The hollow foot of a small robot arm is open underneath, where its supply wiring is joined. A removable cover must close it against dust and splashed water. The foot then stands flat on a table.

Heights are measured upward from the table plane, diameters from the foot's axis:

- The cover lies in a recess of Ø92.4, whose flat seat is at 3 mm and runs from Ø76 to Ø92.4.
- Inside the seat a rebate, Ø72 to Ø76 and 1.2 mm deep, holds an O-ring of 1.5 mm cord. The cover must press it home.
- The seat has four M3 threads on Ø83, at 45°, 135°, 225° and 315°.
- Nothing may touch the table, or the foot would rock.
- The cover carries no load from the arm, only the O-ring's push.
- Use is indoors; 2,000 are needed a year.

This is a flat lid with little load, so I cut it by laser from 5052-H32 aluminium sheet, which resists damp without a coating. The outline and four holes come from one cut; only the countersinks follow.

The disc is Ø92, which leaves 0.4 mm of play in the recess. It lies metal to metal on the seat, so the rebate sets the O-ring's squeeze, 1.5 to 1.2 mm or 20 %, however hard the screws are tightened. The screws stand outside the ring and need no seals of their own.

Screw heads must not reach the table. I use small countersunk heads, 5 mm across, in 90° sinks of Ø5.6 over Ø3.2 holes. Each sink is 1.2 mm deep and stays 1.7 mm from the disc's edge. In 1.5 mm sheet only 0.3 mm would remain below it; 2.5 mm sheet leaves 1.3 mm, and the plate still clears the table by 0.5 mm.

The model, in CadQuery:

```python
"""Foot plate, drawn upside down: z = 0 is the face that lies on the seat, 3 mm above the table, and z runs down toward the table. The sinks are in the underside."""

import math
import cadquery as cq

SUNK_HEAD, SUNK_RIM = {2.5: 4, 3: 5}, 0.3  # small-head countersunk screws: across the head, and its plain rim over the cone
SUNK_HOLE, SINK = {2.5: 2.7, 3: 3.2}, {m: head + 2 * SUNK_RIM for m, head in SUNK_HEAD.items()}  # ISO 273 fine, sunk to the head's whole height


def polar(r, angle):
    return r * math.cos(math.radians(angle)), r * math.sin(math.radians(angle))


FOOT_PLATE_D = 92
FOOT_PLATE_T = 2.5
FOOT_SCREWS = (4, 3, 8, 83)
FOOT_SPOTS = [polar(FOOT_SCREWS[3] / 2, 360 * (k + 0.5) / FOOT_SCREWS[0]) for k in range(FOOT_SCREWS[0])]  # clear of the hole in the foot's wall through which the supply comes in

m = FOOT_SCREWS[1]
plate = (
    cq.Workplane("XY")
    .circle(FOOT_PLATE_D / 2)
    .extrude(FOOT_PLATE_T)
    .faces(">Z")
    .workplane(origin=(0, 0, FOOT_PLATE_T))
    .pushPoints(FOOT_SPOTS)
    .cskHole(SUNK_HOLE[m], SINK[m], 90)
)

result = plate
```
